Please design the fixed half of a split clamp that holds a steering handle. The handle is a loop bent from one steel tube, 32 mm in diameter with a 2.5 mm wall, and its two ends meet in the middle of this clamp.

Your half is welded to the end of a square arm, 70 mm outside and 62 mm inside. The tube's axis crosses the arm's axis at right angles, 25 mm beyond the arm's end. A loose half closes the clamp from the far side and is bolted to yours; leave 1 mm on your side of the tube's axis so that it can pinch.

The operator pushes with 200 N, up to 525 mm from the tube's axis, and the loop must never turn in the clamp or pull out of it. One per machine, 120 a year.

The push tries to roll the tube in its seat with 200 N x 0.525 m = 105 N m. Friction alone could creep, so the seat takes screws through the tube as well as beside it.

It is a block of S235, 84 mm square and 24 mm thick, with a half-round groove of 16 mm radius milled across it. The block is 14 mm wider than the arm, which leaves a ledge for the weld, and long enough to hold both tube ends over 42 mm each.

Four M8 threads on a 44 x 52 mm pattern take the clamping screws, 6 mm clear of the groove. Two more lie on the groove's centreline, 18 mm to each side of the middle, so one screw pins each tube end. With the tube's 32 mm as lever, each carries 105 / 2 / 0.032 = 1.6 kN in shear. Behind the groove 9 mm of steel remains, enough thread for M8. All six are tapped after welding, and may run through into the hollow arm.

The part in CadQuery (millimetres):

```python
"""Loop seat."""

import cadquery as cq

BLOCK, BLOCK_T, BLOCK_GAP, BLOCK_SCREWS = 84, 24, 2, (44, 52)
CROSS_SCREWS = [(18, 0), (-18, 0)]
LOOP_D = 32


def corners(x, y=None):
    return [(a * x / 2, b * (y or x) / 2) for a in (1, -1) for b in (1, -1)]


hole = 8

loop = cq.Workplane("YZ").circle(LOOP_D / 2).extrude(BLOCK / 2, both=True)
screws = (
    cq.Workplane("XY")
    .pushPoints(corners(*BLOCK_SCREWS) + CROSS_SCREWS)
    .circle(hole / 2)
    .extrude(BLOCK_GAP + BLOCK_T)
)

result = (
    cq.Workplane("XY", origin=(0, 0, BLOCK_GAP / 2))
    .rect(BLOCK, BLOCK)
    .extrude(BLOCK_T)
    .cut(loop)
    .cut(screws)
)
```
